- Two identical rings close the row of bristle sleeves on a roller brush, one at each end. One of them also drives the row.
- Core tube: 40 mm across.
- Datum: the plane at which the sleeves must stop. On the driving ring a 5 mm pin, 50 mm long, goes across the core 6 mm outboard of it; on the other, an M4 bolt.
- Sleeves: plastic hubs, 50 mm across, with a 40.4 mm bore. The last one has two opposite dogs, 14 mm wide and 16 mm long, that reach outboard.
- The row has 6 mm of end play, for growth in the sun. The drive must hold even if all of it gathers at this joint.
- Torque: 8 N m peak.
- A bearing housing begins 38 mm outboard of the datum.
- The ring that doesn't drive is taken off when bristles are renewed, wet and dirty. 400 a year.

Because the sleeves creep to and fro with the heat, the ring should slide and not seize. Acetal does that in water, next to aluminium and plastic. It is turned from rod.

One slot, 14.4 mm wide, crosses the inner face and takes both dogs. It is 16 mm deep, so the dogs enter fully when the row is tight. With all 6 mm of play at this joint, 10 mm stays engaged: 8,000 / 22.6 / 2 = 177 N on each dog, or 177 / (10 × 4.8) = 3.7 MPa.

The ring is 22 mm long, which leaves an unbroken 6 mm band behind the slot to tie the halves together. It ends 16 mm short of the bearing housing.

The pin's hole runs at right angles to the slot, through the solid halves. At 52 mm across, the ring has 5.8 mm of wall there, and the pin presses on 4.8 mm of it with about 7 MPa. The bore is 40.4 mm, chamfered at both ends to slip over the core.

The part in FreeCAD (millimetres):

```python
"""Brush collar."""

import FreeCAD as App
import Part
from FreeCAD import Vector

LEAD = 0.5  # lead-in chamfer
CORE_D = 40
CROSS_PIN, CROSS_PIN_Y = 5, 561
SLEEVES = 6
SLEEVE_L = 184
SLEEVE_ROOM = 6  # in all, between the collars: the sleeves float on the core, and grow in the sun
CORE_PLAY = 0.4
DOG_W, DOG_L, DOG_PLAY = 14, 16, 0.4  # each sleeve keys into the next, and the last into a collar
COLLAR_D, COLLAR_L = 52, 22


def spin(profile):
    """Revolves a profile of (diameter, z) about z."""
    points = [Vector(d / 2, 0, z) for d, z in profile]
    face = Part.Face(Part.makePolygon([*points, points[0]]))
    return face.revolve(Vector(0, 0, 0), Vector(0, 0, 1), 360)


BRISTLE_Y = SLEEVES * SLEEVE_L / 2
BRUSH_COLLAR_Y = BRISTLE_Y + SLEEVE_ROOM / 2
COLLAR_PIN = CROSS_PIN_Y - BRUSH_COLLAR_Y  # from the collar's inner face


def make_brush_collar():
    lead = 1
    bore_d = CORE_D + CORE_PLAY
    collar = spin([
        (bore_d + 2 * LEAD, 0),
        (COLLAR_D - 2 * lead, 0),
        (COLLAR_D, lead),
        (COLLAR_D, COLLAR_L - lead),
        (COLLAR_D - 2 * lead, COLLAR_L),
        (bore_d + 2 * LEAD, COLLAR_L),
        (bore_d, COLLAR_L - LEAD),
        (bore_d, LEAD),
    ])
    slot_w = DOG_W + DOG_PLAY
    slot = Part.makeBox(2 * COLLAR_D, slot_w, DOG_L, Vector(-COLLAR_D, -slot_w / 2, 0))
    pin = Part.makeCylinder(CROSS_PIN / 2, 2 * COLLAR_D, Vector(0, -COLLAR_D, COLLAR_PIN), Vector(0, 1, 0))
    return collar.cut(slot).cut(pin)


result = make_brush_collar()
Part.show(result)
```
